Holds a fixed table above a turning dial, and leads the table's cables up through the middle.

- Datum: the fixed top face and axis of the indexer below.
- That face has a Ø40 mm cable bore, four M6 threads on a 28 mm radius at 45°, 135°, 225° and 315°, and two Ø8 dowel holes on the same radius at 90° and 270°.
- The table's underside is 58 mm above the datum. It has the same bore and the same hole pattern. Screws and dowels run through from the table's top.
- The parts that turn round it leave a Ø77 mm opening.
- Load: 400 N down, a 40 N m tilting moment and 3 N m of twist.
- Twenty cables and air tubes are drawn through during assembly.
- 40 a year.

This is a spacer that must stand square and let cables through, so it is a thick ring turned from 6061 bar: Ø72 outside, Ø40 bore, 58 mm long. Facing both ends on the lathe keeps them parallel, and that decides how level the table stands.

Ø72 leaves 2.5 mm all round inside the turning parts. The wall is 16 mm, so a Ø8 dowel hole on the 28 mm radius keeps 4 mm of metal on each side. Under 40 N m the ring, less its holes, sees 40,000 / 29,000 = 1.4 MPa, so it is sized for its holes and its footing, not for strength.

The four screw holes are Ø6.6 clearance. The two dowels place the table and take the twist. Both ends of the bore have a 1 mm chamfer, since cables are pulled over them. The post is anodised.

The part in build123d (millimetres):

```python
"""Centre post."""

from functools import cache
from math import cos, radians, sin
from build123d import *

def polar(r, angle):
    return r * cos(radians(angle)), r * sin(radians(angle))


def ring(r, count, start=0):
    return [polar(r, start + 360 * k / count) for k in range(count)]


CLEAR = {3: 3.4, 4: 4.5, 5: 5.5, 6: 6.6, 8: 9, 10: 11, 12: 13.5}  # ISO 273, medium
LEAD_IN = 0.5
BAND_Z = 875
BAND_H = 50
FRAME_TOP = BAND_Z + BAND_H
PAD_T = 12
DECK_T = 15
SHEATH_T = 1
DECK_Z = FRAME_TOP + PAD_T
TOP = DECK_Z + DECK_T + SHEATH_T  # the working surface
INDEXER_PLATE_H = 135
CENTRE_BORE = 40
CENTRE_SCREWS = ring(28, 4, 45)
TABLE_DOWELS = ring(28, 2, 90)
BELT_Z, STEP_DOWN = 1140, 0.5  # a bottle steps down from tray to nest, to dead plate, to belt
WORK_Z = BELT_Z + 2 * STEP_DOWN
TABLE_Z = WORK_Z + 5
CENTRE_POST_D = 72


def through(points, d, plane=Plane.XY):
    """Holes through everything, square to the plane."""
    with Locations(*[plane.location * Pos(x, y) for x, y in points]):
        Hole(d / 2)


def outline(points, radius=0, plane=Plane.XY):
    """A polygon with rounded corners."""
    with BuildSketch(plane) as sketch:
        turning = sum(a[0] * b[1] - a[1] * b[0] for a, b in zip(points, [*points[1:], points[0]]))
        Polygon(*(points if turning > 0 else points[::-1]), align=None)
        if radius:
            fillet(sketch.vertices(), radius)
    return sketch.sketch


def turned(points):
    """Half the section of a round piece, as (radius, z), to revolve about z."""
    return outline(points, plane=Plane.XZ)


@cache
def make_centre_post():
    h, bore, rim = TABLE_Z - TOP - INDEXER_PLATE_H, CENTRE_BORE / 2, CENTRE_POST_D / 2
    with BuildPart() as post:
        revolve(turned([(bore + 1, 0), (rim - LEAD_IN, 0), (rim, LEAD_IN), (rim, h - LEAD_IN), (rim - LEAD_IN, h), (bore + 1, h), (bore, h - 1), (bore, 1)]), Axis.Z)
        through(CENTRE_SCREWS, CLEAR[6])
        through(TABLE_DOWELS, 8)
    return post.part


result = make_centre_post()
```
